This blade curls a terminal's conductor barrel round the wire in a press applicator. The barrel is 0.3 mm brass, 3.5 long, with wings 2.8 high; the crimp is 2.8 wide and, as set, 1.85 high. Dimensions in mm from the strip floor, at the bottom of the stroke:
- Anvil: nose 2.75 wide, top 0.35 up; shoulders 9.5 down, blended at R9.
- Ram groove: 16 wide, with 3.58 between the neighbouring parts.
- Support: bears on the blade 50 up; height setting moves both 0.15 up or 0.3 down.
- Sleeve: 7.96 diameter, 33 up, through the blade, which must slide past it.
- Lifting spring: 2.4 diameter, 10 long, standing on the sleeve.

A crimp takes 8 kN, a jam 15 kN without permanent set. The terminal must let go on the rise, and its barrel stay flared at the front, where the wire enters. 600 a year.

The blade needs a hard, exact profile that also stands a 15 kN jam. D2 plate is hardened to 60 HRC, ground to 3.5 mm and wire-cut, which suits a shape that runs straight through. Only the flare at the mouth is sunk by EDM: 0.3 mm, at the front of the arches.

Two arches of 0.75 mm radius turn the wings inward into the strands. Below them the legs open 3 degrees a side so that the terminal lets go. They then flare to almost 10 mm at the rounded tips, 5.5 mm below the strip floor, to gather the wings.

The blade is 15.95 mm wide, which leaves 0.05 mm of side play in the groove. A slot 8.2 mm wide and 10.2 mm high lets it move past the sleeve for height setting, and a 2.6 mm window above holds the spring. Beside the slot a jam gives 15,000/(7.75 × 3.5) = 550 MPa, well within hardened D2. It presses hardest on the arches: 15,000/(2.8 × 3.5) = 1,530 MPa on average, against a compressive yield strength of about 2,100 MPa at 60 HRC.

The model, in OpenSCAD:

```openscad
// Conductor crimper, at the bottom of the stroke. Heights count from the press bed, 37 mm below the strip floor.

$fn = 96;

TONGUE_Z = 53.5;
BLADE_W = 16;
THICK = 3.5;
BLADE_FIT = 0.05;  // side play of the blade and its support in the ram's groove
SCREW_Z = 70;
SLEEVE_D = 8;
JOINT_Z = 87;
BLADE_SPRING = 10;
COND_W = 2.8;
COND_H = 1.85;
BELLMOUTH = 0.3;
LEG_Z = 31.5;
STRIP_Z = 37;

half = (BLADE_W - BLADE_FIT) / 2;
r = COND_W / 4 + 0.05;
arch = STRIP_Z + COND_H - r;
throat = STRIP_Z - 1;
arches = [for (side = [-1, 1]) side * (COND_W / 2 - r)];
eps = 0.01;

function unit(v) = v / norm(v);

// The points that round corner q, between its neighbours p and n, to radius r.
function rounded(p, q, n, r, steps = 24) =
    r == 0 ? [q] :
    let (
        u = unit(p - q),
        v = unit(n - q),
        a = acos(u * v),
        b = unit(u + v),
        centre = q + b * r / sin(a / 2),
        mid = atan2(-b.y, -b.x),
        sweep = sign(u.x * v.y - u.y * v.x) * (90 - a / 2)
    )
    [for (k = [0:steps])
        let (t = mid + sweep * (1 - 2 * k / steps))
        centre + r * [cos(t), sin(t)]];

// A polygon; the third number of a corner is its radius.
module outline(corners) {
    count = len(corners);
    xy = [for (c = corners) [c.x, c.y]];
    polygon([for (i = [0:count - 1])
        each rounded(xy[(i + count - 1) % count], xy[i], xy[(i + 1) % count], corners[i][2])]);
}

function mirrored(side) =
    concat(side, [for (i = [len(side) - 1:-1:0]) [-side[i].x, side[i].y, side[i][2]]]);

module profile() {
    difference() {
        outline(mirrored([
            [COND_W / 2, arch, 0],
            [COND_W / 2 + (arch - throat) * tan(3), throat, 3],
            [COND_W / 2 + 3.2, LEG_Z, 0.6],
            [half - 0.8, LEG_Z, 0.6],
            [half - 0.8, TONGUE_Z - 8, 0],
            [half, TONGUE_Z - 4, 0],
            [half, JOINT_Z, 0.5]
        ]));
        for (x = arches)
            translate([x, arch]) circle(r);
        translate([0, SCREW_Z]) {
            hull()
                for (y = [-1, 1])
                    translate([0, y]) circle(d = SLEEVE_D + 0.2);
            translate([-1.3, 0]) square([2.6, SLEEVE_D / 2 + BLADE_SPRING]);
        }
    }
}

difference() {
    translate([0, THICK, 0])
        rotate([90, 0, 0])
            linear_extrude(THICK) profile();
    // the barrel stays flared where the wire enters
    if (BELLMOUTH > 0)
        for (x = arches)
            translate([x, -eps, arch])
                rotate([-90, 0, 0])
                    cylinder(h = 2 * BELLMOUTH + eps, r1 = r + BELLMOUTH + eps, r2 = r - BELLMOUTH);
}
```
